Under a wafer grinder's index table hangs a rotary joint for air, vacuum and cables. Its body also holds the table's angle encoder, and this arm keeps that body from turning. Datum: the axis of the table's drive gearbox, z 0 on top of the gearbox's plate, y toward the table's axis at y 198.6.
- Plate: M6 threads at x ±16, y 51; its edge is at y 60.
- Joint: a level pin, 10 mm across, points at the gearbox along x 0, z −63, and ends at y 84.6.
- The plate and arm shift up to 8 mm each way along y when the belt is tensioned; the pin does not.
- Clear the drive pulley, 67 mm across with its underside at z 2, and the base's shelf, which ends at y 80 below the plate.
- Clear the belt too, whose two runs toward the table are at least 80 mm apart from y 41 on, and the toothed ring on the table's axis, 182 mm across with its underside at z 2. The ring does not shift with the plate.
- Load: only the drag of the joint's seals and slip rings, always in one direction.
- It must come off for a change of belt.
- Make 120 a year.

Only a sideways push has to be carried, so a bent strip will do: S235, 4 mm thick and 50 mm wide, cut by laser, bent once and zinc plated.

The foot starts at y 41. Its top is 2 mm higher than the pulley's underside, so it has to stay outside the pulley, and it clears the rim by more than 7 mm. The belt passes 15 mm or more to each side of it, and with the plate shifted fully toward the table the arm still ends more than 2 mm short of the toothed ring. The leg hangs at y 93 to 97. It passes the shelf by 13 mm, or 5 mm with the plate shifted fully back, and even there the pin still reaches right through it.

The leg ends in a fork, open below, so the arm lifts straight off the pin once two screws are out. The slot is 10.2 mm wide. Its 0.2 mm of play, 104 mm from the table's axis, lets the encoder's body turn 0.11°, but the steady drag keeps the pin against one side. The slot runs 7 mm above the pin, so the arm never loads the joint up or down.

CAD program (build123d, mm):

```python
"""Torque arm. On the drive plate. Its fork keeps the rotary joint's body from turning, and comes off for a change of belt.
Here z 0 is the plate's underside, 12 mm below the brief's datum."""

from build123d import *

RUN = 0.2  # play of the slot on the joint's pin
CLEAR = {3: 3.4, 4: 4.5, 5: 5.5, 6: 6.6, 8: 9, 10: 11, 12: 13.5, 16: 17.5}  # clearance holes
SHEET = 1.5
PULLEY_Z = (580, 615)
SHELF_Z = 566
DRIVE_PLATE = (220, 120, 12)
JOINT_PIN = (10, 114, -65)  # diameter, reach, height
TORQUE_ARM = (50, 4)  # wide, thick
TORQUE_ARM_Y = (41, 95)  # from the pulley's axis
TORQUE_ARM_SCREWS = ((-16, 16), 51)
ADD, CUT = Mode.ADD, Mode.SUBTRACT
DOWN = (0, 0, -1)
ON_BASE = (Align.CENTER, Align.CENTER, Align.MIN)


def span(size, middle=0):
    return (middle - size / 2, middle + size / 2)


def length(limits):
    return abs(limits[1] - limits[0])


def grid(xs, ys, zs):
    """Every point of the given rows; a single number is one row."""
    xs, ys, zs = (v if isinstance(v, (tuple, list)) else (v,) for v in (xs, ys, zs))
    return [(x, y, z) for x in xs for y in ys for z in zs]


def facing(at, way):
    return Location(Plane(origin=at, z_dir=way))


def slab(corners, limits, r=0, plane=Plane.XY, mode=ADD):
    """An outline with corners of radius r, extruded between two levels of a plane."""
    with BuildSketch(plane.offset(min(limits))) as outline:
        Polygon(*corners, align=None)
        if r:
            fillet(outline.vertices(), r)
    extrude(outline.sketch, length(limits), dir=plane.z_dir, mode=mode)


def plate(xs, ys, limits, r, plane=Plane.XY, mode=ADD):
    slab(box_corners(xs, ys), limits, r, plane, mode)


def drill(d, depth, places, along=DOWN, mode=CUT):
    with Locations(*[facing(p, along) for p in places]):
        Cylinder(d / 2, depth, align=ON_BASE, mode=mode)


def box_corners(us, vs):
    return [(us[0], vs[0]), (us[1], vs[0]), (us[1], vs[1]), (us[0], vs[1])]


def folded(line, limits, t=SHEET, plane=Plane.XY):
    """Sheet along a middle line, bent to an inner radius of one thickness."""
    with BuildSketch(plane.offset(limits[0])) as section:
        with BuildLine():
            FilletPolyline(*line, radius=1.5 * t)
        trace(line_width=t)
    extrude(section.sketch, length(limits), dir=plane.z_dir)


(wide, t), (heel, reach), top, pin = TORQUE_ARM, TORQUE_ARM_Y, DRIVE_PLATE[2], PULLEY_Z[0] + JOINT_PIN[2] - SHELF_Z
with BuildPart() as part:
    folded([(heel, top + t / 2), (reach, top + t / 2), (reach, pin - 15)], span(wide), t, Plane.YZ)
    drill(CLEAR[6], t, grid(*TORQUE_ARM_SCREWS, top + t))
    plate((pin - 30, pin + 12), span(JOINT_PIN[0] + RUN), span(t, reach), 3, Plane.ZX, CUT)

result = part.part
```
